Between motor and forearm of a robot lies a small countershaft in grease. Its two ball bearings 6000 (10 x 26 x 8 mm) stand at -8 to 0 and at 27 to 35 mm, measured from the front bearing's rear face. The front one is already pressed into a blind seat when the shaft arrives, and no tool can reach its inner ring. The shaft is driven by a wheel at 16 to 25 mm, which has a 12.00 mm bore and a keyway for a 4 x 4 x 10 key. It drives a gear of 96 teeth, module 1.25, shifted -0.4, which lies at 2 to 14 mm on an axis 68.125 mm away. Peak torque is 10.3 Nm, reversing. The yearly need is 600.

Because nobody can support the front bearing's ring, the front journal is ground to 9.99 mm and simply slides in. The rear journal can be pressed on the bench, so it is 10.01 mm.

The axis distance leaves 13 teeth for the pinion, shifted +0.4 against undercut. It is 19.75 mm across the tips, too small to bore for a 12 mm shaft, and so is cut from the solid. The necks of 13.5 and 14 mm lie under the 14.1 mm tooth root for the hob's sake. The tooth force is 10.3 / 0.0081 = 1.3 kN.

The wheel seat is 12.03 mm. The interference carries the torque, with a key as a second hold. Turned 16MnCr5 is hobbed and case-hardened, and the seats and flanks are then ground.

The part in CadQuery (millimetres):

```python
"""Roll shaft. Its axis is z, which points to the rear; the front bearing's rear face, from which the brief measures, lies at z = -139."""

import math
import cadquery as cq

TIGHT = 0.01  # bearing journals and seats, k6 and M7
PRESS = 0.03  # wheels on shafts
SLIDING_SEAT = 0.01  # H7 or g6, for a bearing's second ring where no anvil reaches it
THINNING, MOST_THINNING = 0.02, 0.03  # of each spur tooth: a share of its module, and the limit
EDGE = 0.5  # lead-in on the outer corners

ROLL_FLOOR = -139
BULKHEAD = -112
ROLL_KEY = -118
START, END = ROLL_FLOOR - 8, BULKHEAD + 8

module, teeth, shift = 1.25, 13, 0.4
tip = module * (teeth + 2 + 2 * shift)

key_width, key_length, key_in_shaft = 4, 10, 2.5
seat_diameter = 12


def polar(radius, angle):
    return radius * math.cos(math.radians(angle)), radius * math.sin(math.radians(angle))


def half_tooth(radius):
    """Half the angle that a 20 degree involute tooth takes up at a radius."""
    pressure = math.radians(20)
    thinner = min(THINNING * module, MOST_THINNING)
    roll = math.acos(min(1, module * teeth / 2 * math.cos(pressure) / radius))
    return math.degrees((math.pi / 2 + 2 * shift * math.tan(pressure) - thinner / module) / teeth + math.tan(pressure) - pressure - math.tan(roll) + roll)


# The turned blank, with a lead-in on every outer corner; low steps have a smaller one
front = (10 - SLIDING_SEAT) / 2
front_collar = 13.5 / 2
rear_collar = 14 / 2
seat = (12 + PRESS) / 2
rear = (10 + TIGHT) / 2
collar_edge = 0.4 * (rear_collar - seat)
seat_edge = 0.4 * (seat - rear)

shaft = (
    cq.Workplane("XZ")
    .polyline([
        (0, START),
        (front - EDGE, START),
        (front, START + EDGE),
        (front, ROLL_FLOOR),
        (front_collar - 0.4, ROLL_FLOOR),
        (front_collar, ROLL_FLOOR + 0.4),
        (front_collar, -138),
        (tip / 2 - EDGE, -138),
        (tip / 2, -138 + EDGE),
        (tip / 2, -124 - EDGE),
        (tip / 2 - EDGE, -124),
        (rear_collar, -124),
        (rear_collar, -123 - collar_edge),
        (rear_collar - collar_edge, -123),
        (seat, -123),
        (seat, BULKHEAD - seat_edge),
        (seat - seat_edge, BULKHEAD),
        (rear, BULKHEAD),
        (rear, END - EDGE),
        (rear - EDGE, END),
        (0, END),
    ])
    .close()
    .revolve(360, (0, 0, 0), (0, 1, 0))
)

# The seat of a parallel key on the +x side
key_seat = (
    cq.Workplane("YZ", origin=(seat_diameter / 2 - key_in_shaft, 0, ROLL_KEY))
    .slot2D(key_length, key_width, 90)
    .extrude(key_in_shaft + 0.1)
)
shaft = shaft.cut(key_seat)

# Spur teeth; the first tooth lies on +x
outer = tip / 2 + 0.05
root = tip / 2 - 2.25 * module
foot = max(root, module * teeth / 2 * math.cos(math.radians(20)))
pitch = 360 / teeth
# two arcs to a flank follow the involute within 0.01
flank = [(r, half_tooth(r)) for r in (foot + (outer - foot) * (k / 4) ** 1.5 for k in range(5))]
left = [polar(r, a) for r, a in flank]
right = [polar(r, pitch - a) for r, a in flank]

gap = (
    cq.Workplane("XY", origin=(0, 0, START - 1))
    .moveTo(*left[0])
    .threePointArc(left[1], left[2])
    .threePointArc(left[3], left[4])
    .lineTo(*polar(outer + 1, pitch / 2))
    .lineTo(*right[4])
    .threePointArc(right[3], right[2])
    .threePointArc(right[1], right[0])
    .lineTo(*polar(root, pitch - flank[0][1]))
    .lineTo(*polar(root, flank[0][1]))
    .close()
    .extrude(END - START + 2)
)
for k in range(teeth):
    shaft = shaft.cut(gap.rotate((0, 0, 0), (0, 0, 1), pitch * k), clean=False)

result = shaft
```
